- Clamps two domed sheets over a gas chamber, backs them at 17.2 bar, guides the closing button and carries the actuator.
- Datum: top of the sheets' flat rims, 20 mm across. Domes: 18 mm across, 0.7 mm high.
- Body: 20.2 mm pocket up to 2.8 mm; above it a rim, 22 to 25.6 mm across, up to 5.3 mm, with a 12 mm slot across it.
- Nut: presses down at 5.7 mm with 9.6 kN; hole 16.7 mm, top at 8.7 mm.
- Button: head 7.92 mm by 10 mm, tail 4.42 mm by 3 mm; lower end at 0.70 mm, falling 0.54 mm.
- Actuator: rests at 12.1 mm; M14 × 1 socket, 5 mm threaded, 6.4 mm deep.
- A 10 N m torque must not turn it on the sheets.
- 5,000 a year.

The clamp face must stay flat under 9.6 kN, so the bonnet is turned from aged 17-4PH bar. Clamp face and guide bore come from one chucking.

The face touches only from 18 to 19 mm. Over that 29 mm² ring the load is 330 MPa, and more until the rounded inner edge bears. A 20.15 mm flange centres it in the pocket.

Inside the ring, a hollow of 57 mm radius supports the domes and keeps part of the gas load off the button. From 13.5 mm inwards an 8° cone stands clear, so the sheets can roll freely.

Two lugs, 11.9 mm wide and 25.2 mm across, lie in the slot. At 10 N m each bears 485 N on about 3.7 mm², or 130 MPa.

The 8 mm guide is 12 mm deep, then narrows to 5.5 mm for the tail. The neck is 16.5 mm up to the shoulder; a 1.5 mm relief and 4 mm of M14 × 1 follow.

The part in CadQuery (millimetres):

```python
"""Bonnet."""

from math import radians, sqrt, tan
import cadquery as cq

EDGE = 0.2
LEAD_IN = 0.5
THREAD_START = 0.7  # chamfer to below the root of a 1 mm pitch
BOSS_D = 27
NECK_THREAD = 14
NECK_RELIEF_D = 12.4
NECK_RELIEF = 1.5
LEDGE_Z = 29.5
POCKET_D = 20.2
KEY_W = 12
SHEET = 0.1
SHEETS = 2
DOME_D = 18
DOME_ROOT_R = 2
GUIDE_D = 8
REGISTER_PLAY = 0.05
NUT_Z = 22.4
NUT_ROOF_Z = 13
BONNET_D = 16.5
BONNET_THREAD_L, BONNET_BORE, GUIDE_DEPTH, BACKING_R = 5.5, 5.5, 12, 57
BACKING_BORE, BACKING_SLOPE = 13.5, 8  # inside this a shallow cone lets the diaphragms roll freely
CLAMP_D = 19  # the narrow land seals at 330 MPa with the silvered nut at 25 N m
LUG_D, LUG_W, LUG_Z, WAIST_D, LUG_R = 25.2, KEY_W - 0.1, 3, 20.6, 2.2  # two lugs stop it turning on the diaphragms
HOUSING_Z = 41.8
BACKING_Z = -sqrt(BACKING_R ** 2 - DOME_D ** 2 / 4)
CONE_Z = BACKING_Z + sqrt(BACKING_R ** 2 - BACKING_BORE ** 2 / 4)
GUIDE_Z = CONE_Z + (BACKING_BORE - GUIDE_D) / 2 * tan(radians(BACKING_SLOPE))
BONNET_Z = LEDGE_Z + SHEETS * SHEET
FLANGE_D = POCKET_D - REGISTER_PLAY
FLANGE_H = NUT_Z + NUT_ROOF_Z - BONNET_Z
SHOULDER_H = HOUSING_Z - BONNET_Z
BONNET_H = SHOULDER_H + BONNET_THREAD_L


def half_section(*corners):
    """The half section of a round feature about z, from corners (diameter, height)."""
    return cq.Workplane("XZ").polyline([(d / 2, z) for d, z in corners]).close()


def rim(piece, d, z):
    """The round edge about z at the corner (diameter, height)."""
    return piece.edges("%CIRCLE").filter(
        lambda edge: abs(2 * edge.radius() - d) < 1e-3 and abs(edge.Center().z - z) < 1e-3)


bonnet = half_section(
    (GUIDE_D, 0), (CLAMP_D, 0), (FLANGE_D, LEAD_IN), (FLANGE_D, LUG_Z), (LUG_D, LUG_Z), (LUG_D, FLANGE_H - LEAD_IN),
    (FLANGE_D, FLANGE_H), (BONNET_D, FLANGE_H), (BONNET_D, SHOULDER_H), (NECK_RELIEF_D, SHOULDER_H),
    (NECK_RELIEF_D, SHOULDER_H + NECK_RELIEF), (NECK_THREAD, SHOULDER_H + NECK_RELIEF),
    (NECK_THREAD, BONNET_H - THREAD_START), (NECK_THREAD - 2 * THREAD_START, BONNET_H),
    (BONNET_BORE, BONNET_H), (BONNET_BORE, GUIDE_DEPTH), (GUIDE_D, GUIDE_DEPTH),
).revolve(360, (0, 0, 0), (0, 1, 0))

lugs = (
    cq.Workplane("XY")
    .circle(WAIST_D / 2)
    .extrude(BONNET_H)
    .union(cq.Workplane("XY").rect(BOSS_D, LUG_W).extrude(BONNET_H))
    .edges("|Z")
    .filter(lambda edge: abs(edge.Center().x) < WAIST_D / 2)
    .fillet(LUG_R)
)
bonnet = bonnet.intersect(lugs)

# backs the domes, and takes part of the gas load off the button
bonnet = bonnet.cut(cq.Workplane("XY", origin=(0, 0, BACKING_Z)).sphere(BACKING_R))
bonnet = bonnet.cut(
    half_section((0, 0), (BACKING_BORE, CONE_Z), (GUIDE_D, GUIDE_Z), (0, GUIDE_Z))
    .revolve(360, (0, 0, 0), (0, 1, 0))
)
bonnet = rim(bonnet, GUIDE_D, GUIDE_Z).fillet(EDGE)
bonnet = rim(bonnet, DOME_D, 0).fillet(DOME_ROOT_R)

result = bonnet
```
